When a cabinet door is opened, its two M6 screws stay on it, and each needs a guide that keeps it pointing at its nut. The guide sits in a 9 mm hole in the door's 1.9 mm sheet, inside a sleeve of 13 mm bore that meets the door's inner face, and must leave the outer face free for the screw's head to clamp on. The screw is 25 mm long under its head and carries an 11 mm clip whose near face is 13.9 mm under the head; the guide must stop that clip when the screw has backed out 7 mm, and hold the point within 1.5 mm of the axis. It works indoors under hand force only, and 6,000 are needed a year.

Sheet alone cannot steer the screw: a 6.5 mm bore only 1.9 mm long would let the point wander over 4 mm. This bush makes the bore 6.7 mm long. With the screw out, its point stands 11.1 mm beyond the bush and strays 0.25 + 11.1 × 0.5 / 6.7 = 1.1 mm, inside the 1.5 mm allowed.

The collar's length follows from the travel. The clip sits 13.9 mm under the head; less 7 mm of travel and 1.9 mm of sheet, 5 mm remains. The collar's diameter of 11 mm gives the clip a full face to stop on and clears the sleeve by 1 mm all round.

A knurled spigot of 9.1 mm is pressed into the 9 mm hole from behind. It is 1.7 mm long, so it ends 0.2 mm below the outer face and the screw's head bears on the door.

It is a plain round part, turned from free-cutting bar and zinc plated.

The part in build123d (millimetres):

```python
"""Screw guide."""

from build123d import *

SHEET = 1.9  # 14 gauge
DOOR_SCREW_HOLE = 9
SCREW_GUIDE, GUIDE_KNURL = (11, 6.5, 5), (DOOR_SCREW_HOLE + 0.1, SHEET - 0.2)  # the loose screw's point droops 1.1 mm in it
UP = (Align.CENTER, Align.CENTER, Align.MIN)
DOWN = (Align.CENTER, Align.CENTER, Align.MAX)
CUT = Mode.SUBTRACT

outer, bore, long = SCREW_GUIDE
with BuildPart() as guide:
    Cylinder(outer / 2, long, align=DOWN)
    Cylinder(GUIDE_KNURL[0] / 2, GUIDE_KNURL[1], align=UP)
    Cylinder(bore / 2, 2 * long, mode=CUT)

result = guide.part
```
